A ball screw is driven by a servo that lies beside it, through a toothed belt. Design the plate that holds the servo to the screw's end plate. Zero is the screw's axis, on the end plate's outer face.

- End plate: M5 threads at (±24, ±20). Its 28 mm bearing pocket ends in a shim ring of 22 mm bore, which must be pressed in when the plate is tightened.
- A lock nut, 19.6 mm over its corners, stands 7.5 mm out of the pocket.
- Servo axis at x -200: flange 60 mm square, pilot 50 mm, four 5.5 mm holes on a 70 mm circle.
- The belt needs 2 mm of adjustment each way. It pulls with up to 300 N, 22 mm in front of the end plate.
- A belt guard stands on two M4 posts between the axes.
- Free height: 44 mm below the axis, 36 above.

40 sets a year.

All features go straight through, so the plate is laser cut from 6 mm S235 steel, then drilled in a jig and blackened. Paint would fill the pilot slot's 0.1 mm of play and settle under the shim ring. It is 268 x 64 mm, just higher than the servo, and fits the free height.

The belt bends it: 300 N x 19 mm to the plate's middle is 5.7 N m. At the servo's inner screw slots only about 23 mm of width is left, so the stress is 5,700 / (23 x 6² / 6) = 41 MPa. That is strong enough even for aluminium, so stiffness decides. The pull lifts the plate off the end plate. Held only by the four screws round the bearing, it would bend freely over the 146 mm from x -24 to the servo's flange, in 6061 by 5,700 x 146 / (69,000 x 64 x 6³ / 12) = 0.0105 rad. This would tilt the servo by 0.6°, and a toothed belt stands only about 0.25°. Steel alone brings the tilt to 0.2°, which leaves little for errors of mounting. So the plate also has two more M5 screws, at (-105, ±20). They leave 65 mm free: 5,700 x 65 / (210,000 x 64 x 6³ / 12) = 0.0015 rad, or 0.09°. The end plate reaches to x -140, and its designer is asked for two more M5 threads, at (-105, ±20).

The hole round the screw is 24 mm. It clears the lock nut by 2.2 mm, yet overlaps the shim ring, so the four M5 screws round it also clamp the bearings.

Pilot and screw holes are slots with 4 mm between their end centres. The servo slides 2 mm each way to tension the belt, while the slot's 50.1 mm height keeps it level with the screw.

The model, in CadQuery:

```python
"""Motor plate, of blackened steel. Drawn flat, with its origin on the screw; its slots set the belt's tension."""

import math
import cadquery as cq

CLEAR = {2.5: 2.9, 3: 3.4, 4: 4.5, 5: 5.5, 6: 6.6, 8: 9}
BELT_CENTRES = 200
SERVO_PILOT = 50
SERVO_PCD = 70
MOTOR_PLATE_SIZE, MOTOR_PLATE_X, MOTOR_PLATE_T, TENSION = (268, 64), -101, 6, 2
GUARD_POST_Y = (60, 150)


def corners(x, y):
    return [(a * x, b * y) for a in (-1, 1) for b in (-1, 1)]


def circle(pcd, count, start=0):
    turns = [math.radians(start + 360 * k / count) for k in range(count)]
    return [(pcd / 2 * math.cos(a), pcd / 2 * math.sin(a)) for a in turns]


def moved_to(at, points):
    return [(at[0] + x, at[1] + y) for x, y in points]


MOTOR_PLATE_SCREWS = corners(24, 20) + [(-105, -20), (-105, 20)]  # the last two keep the belt from lifting the plate
SERVO_HOLES = circle(SERVO_PCD, 4, 45)

plate = (
    cq.Workplane("XY")
    .center(MOTOR_PLATE_X, 0)
    .box(*MOTOR_PLATE_SIZE, MOTOR_PLATE_T, centered=(True, True, False))
    .edges("|Z")
    .fillet(4)
    .faces(">Z")
    .workplane(origin=(0, 0, 0))
    .hole(2 * 12)
    .pushPoints([(-BELT_CENTRES, 0)])
    .slot2D(2 * TENSION + SERVO_PILOT + 0.1, SERVO_PILOT + 0.1)
    .cutThruAll()
    .pushPoints(moved_to((-BELT_CENTRES, 0), SERVO_HOLES))
    .slot2D(2 * TENSION + CLEAR[5], CLEAR[5])
    .cutThruAll()
    .pushPoints(MOTOR_PLATE_SCREWS)
    .hole(CLEAR[5])
    .pushPoints([(-y, 0) for y in GUARD_POST_Y])
    .hole(4)
)

result = plate
```
